To swap the two outermost conductors of an 800 A, 690 V busbar stack, current must cross from one bar to the other over the top of two inner bars. With x along the run from the crossover's middle, y from the centreline and z from mid-height, the outer bars are aluminium 1350 and offer top edges at z = 60, rounded to 1.5 mm, from y = 7.5 to 13.5 on each side and from x = -52 to 52, while the inner bars' insulated tops pass below at z = 55.25. Room is limited by housing liners at y = ±14 and by an insulating pocket 105.5 long with its floor at z = 70.5, which also has to locate the link along the run; a fault brings 35 kA for 1 s, and the yearly need is 800.

Current crosses this link sideways, so its length along the run counts as conductor width. At 104 long and 10 thick it offers 1,040 mm², or 800/1,040 = 0.8 A/mm². A 35 kA fault gives 34 A/mm². The weld to each bar is tighter: 6 wide and 104 long, less the rounded corners, it has about 600 mm². That makes 1.3 A/mm² in service and 58 A/mm² in the fault, which heats the aluminium there by about 50 K in 1 s, and it stands that.

The metal is aluminium 1350, to weld to the bars. The section is constant, so the piece is sawn from extruded bar and tumbled.

It is 27 wide, flush with the outer faces of both bars, so the housing sides can run straight past. Each lower long edge has a bevel 4 wide and 6 high, which lets the weld go right through to the bar from outside. A backing block between the outer bars keeps the weld out of the inner bars' slot, and the outside is dressed flush, as only 0.25 mm is left to each liner after coating. The underside keeps 19 mm of width and still laps each bar by 2 mm, 1.5 mm of it over the rounded edge.

After welding, the conductor gets 0.25 mm of epoxy all over except at its contact ends, which stay bare. The link then measures 104.5 in the 105.5 pocket, 0.5 of play at each end, and its top lies 0.25 below the pocket's floor. Under it 4.5 mm stays free above the inner bars' insulation.

The model, in FreeCAD:

```python
"""Bridge."""

import FreeCAD as App
import Part
from FreeCAD import Vector

BAR_T = 6
BAR_H = 120
EPOXY = 0.25
FILM = 0.25
OUTER_LAP = 104
BRIDGE_T = 10
BEVEL_W = 4
BEVEL_H = 6
WRAP = EPOXY + FILM
STACK_PITCH = BAR_T + 2 * WRAP
BRIDGE_W = 3 * STACK_PITCH + BAR_T

x = -OUTER_LAP / 2
y = BRIDGE_W / 2
z = BAR_H / 2

profile = Part.makePolygon([
    Vector(x, -y + BEVEL_W, z),
    Vector(x, y - BEVEL_W, z),
    Vector(x, y, z + BEVEL_H),
    Vector(x, y, z + BRIDGE_T),
    Vector(x, -y, z + BRIDGE_T),
    Vector(x, -y, z + BEVEL_H),
    Vector(x, -y + BEVEL_W, z),
])
bridge = Part.Face(profile).extrude(Vector(OUTER_LAP, 0, 0))

result = bridge
Part.show(result)
```
